A track tensioner pushes a crawler's idler forward through a coil spring. This cylinder slides on a fixed ram and is moved by grease pumped in by hand.

Lengths run forward from the spring's seat:
- Spring: 92 mm outside, 56 inside, pressing back with 10.1 to 18.9 kN. It must be kept centred.
- Tie rod: M16, with a 20 mm end, 16 mm of it threaded, screwed in from the front up to its shoulder at 48. It holds the spring's preload.
- Ram: 34.9 mm diameter, entering from behind. Its tip lies between -52 and 8 over the 60 mm of travel. U-cup and wiper are both 35 × 45 × 7.
- Grease valve: M14 × 1.5 from the side at -20. Its cone closes a 5 mm hole.
- Grease pressure: up to 23 MPa.
- Room: a plate at -112 when fully slackened; frame walls 143 apart.
- 600 a year, in mud.

All its working faces are round and on one axis, so the cylinder is turned and bored from C45 bar. Only the valve's port is left for the mill.

The barrel is 56 mm outside on a 35 mm bore. In so thick a wall the stress peaks at the bore: at 23 MPa it is 23 × (28² + 17.5²) / (28² - 17.5²) = 52 MPa. The weakest place is the seal's groove, where 5.5 mm of wall remains: 23 × (28² + 22.5²) / (28² - 22.5²) = 107 MPa. Normalised C45 bar of this size yields at about 300 MPa, so the wall holds.

A 92 mm flange carries the spring, and a 54 mm nose in front centres it. The flange is 32 mm thick, which leaves metal on both sides of the M14 port. The nose is 48 mm long, because the tie rod's thread and the end of the bore share it, with a solid floor between them.

When the ram is right in, it passes the port. The bore is therefore widened to 38 mm from -30 to 8, and grease can always reach the hole. The barrel ends at -106, short of the plate.

The model, in build123d:

```python
"""Grease cylinder."""

from build123d import *

UNDER_TOP = (Align.CENTER, Align.CENTER, Align.MAX)
LEAD = 0.5  # lead-in chamfer of small seats and shaft ends
BIG_LEAD = 1  # lead-in chamfer of large ones
COARSE = {6: 1, 8: 1.25, 10: 1.5, 12: 1.75, 16: 2}
SPRING_WIRE = 18
SPRING_OD = 92
ROD_THREAD = 16
SEAT_D, SEAT_T = SPRING_OD, 32
NOSE_D, NOSE_L = SPRING_OD - 2 * SPRING_WIRE - 2, 48
BARREL_D, BARREL_L, GREASE_BORE, GREASE_END = 56, 106, 35, 8  # 197 bar with the spring on its stop
CHAMBER_D, CHAMBER_AT = 38, -30  # keeps the valve's hole open with the ram right in
RAM_SEAL_D, RAM_SEAL_W, RAM_SEAL_AT = 45, 7, 11 - BARREL_L  # U-cup and wiper, both 35 x 45 x 7
NIPPLE_AT = 20
GREASE_THREAD, GREASE_PITCH, GREASE_THREAD_L = 14, 1.5, 12  # the grease valve
GREASE_SEAT_D = 5
GREASE_SEAT_DEEP = 17


def half_section(points):
    """Half the section of a turned piece, as (radius, height), ready to revolve about Z."""
    with BuildSketch(Plane.XZ) as section:
        with BuildLine():
            Polyline(*points, close=True)
        make_face()
    return section.sketch


def blind_hole(d, depth):
    """A drilled hole with its point, running down from z = 0."""
    with BuildPart() as hole:
        revolve(half_section([(0, 0), (d / 2, 0), (d / 2, -depth), (0, -depth - 0.18 * d)]), Axis.Z)
    return hole.part


def tapped_hole(d, depth, pitch=None):
    """A thread at its major diameter, over a core hole that runs three pitches deeper."""
    pitch = pitch or COARSE[d]
    with BuildPart() as hole:
        add(blind_hole(d - pitch, depth + 3 * pitch))
        Cylinder(d / 2, depth, align=UNDER_TOP)
    return hole.part


def groove(r, floor_r, start, width):
    """The four corners of a square groove, in rising height."""
    return [(r, start), (floor_r, start), (floor_r, start + width), (r, start + width)]


ROD_REAR_L = 20
WIPER_AT = RAM_SEAL_W - BARREL_L
CYLINDER_NOSE = [(NOSE_D / 2 - 2, NOSE_L), (NOSE_D / 2, NOSE_L - 2), (NOSE_D / 2, 0), (SEAT_D / 2, 0)]
CYLINDER_BARREL = [(BARREL_D / 2 - BIG_LEAD, -BARREL_L), (BARREL_D / 2, BIG_LEAD - BARREL_L), (BARREL_D / 2, -SEAT_T),
                   (SEAT_D / 2 - BIG_LEAD, -SEAT_T), (SEAT_D / 2, BIG_LEAD - SEAT_T)]
CYLINDER_INSIDE = [(RAM_SEAL_D / 2 + LEAD, -BARREL_L), (RAM_SEAL_D / 2, 1 - BARREL_L), (RAM_SEAL_D / 2, WIPER_AT),
                   (GREASE_BORE / 2 + LEAD, WIPER_AT), (GREASE_BORE / 2, WIPER_AT + LEAD), (GREASE_BORE / 2, GREASE_END)]
CYLINDER_GROOVES = [(GREASE_BORE / 2, RAM_SEAL_D / 2, RAM_SEAL_AT, RAM_SEAL_W + 1), (GREASE_BORE / 2, CHAMBER_D / 2, CHAMBER_AT, GREASE_END - CHAMBER_AT)]
GREASE_PORT = Pos(SEAT_D / 2, 0, -NIPPLE_AT) * Rot(0, 90, 0)

with BuildPart() as cylinder:
    revolve(half_section([(0, NOSE_L), *CYLINDER_NOSE, *CYLINDER_BARREL[::-1], *CYLINDER_INSIDE, (0, GREASE_END)]), Axis.Z)
    for sizes in CYLINDER_GROOVES:
        revolve(half_section(groove(*sizes)), Axis.Z, mode=Mode.SUBTRACT)
    with Locations((0, 0, NOSE_L)):
        add(tapped_hole(ROD_THREAD, ROD_REAR_L + 4), mode=Mode.SUBTRACT)
    with Locations(GREASE_PORT):  # the valve's cone closes the narrow hole
        for d, depth in ((GREASE_THREAD, GREASE_THREAD_L), (GREASE_THREAD - GREASE_PITCH, GREASE_SEAT_DEEP), (GREASE_SEAT_D, SEAT_D / 2)):
            Cylinder(d / 2, depth, align=UNDER_TOP, mode=Mode.SUBTRACT)

result = cylinder.part
```
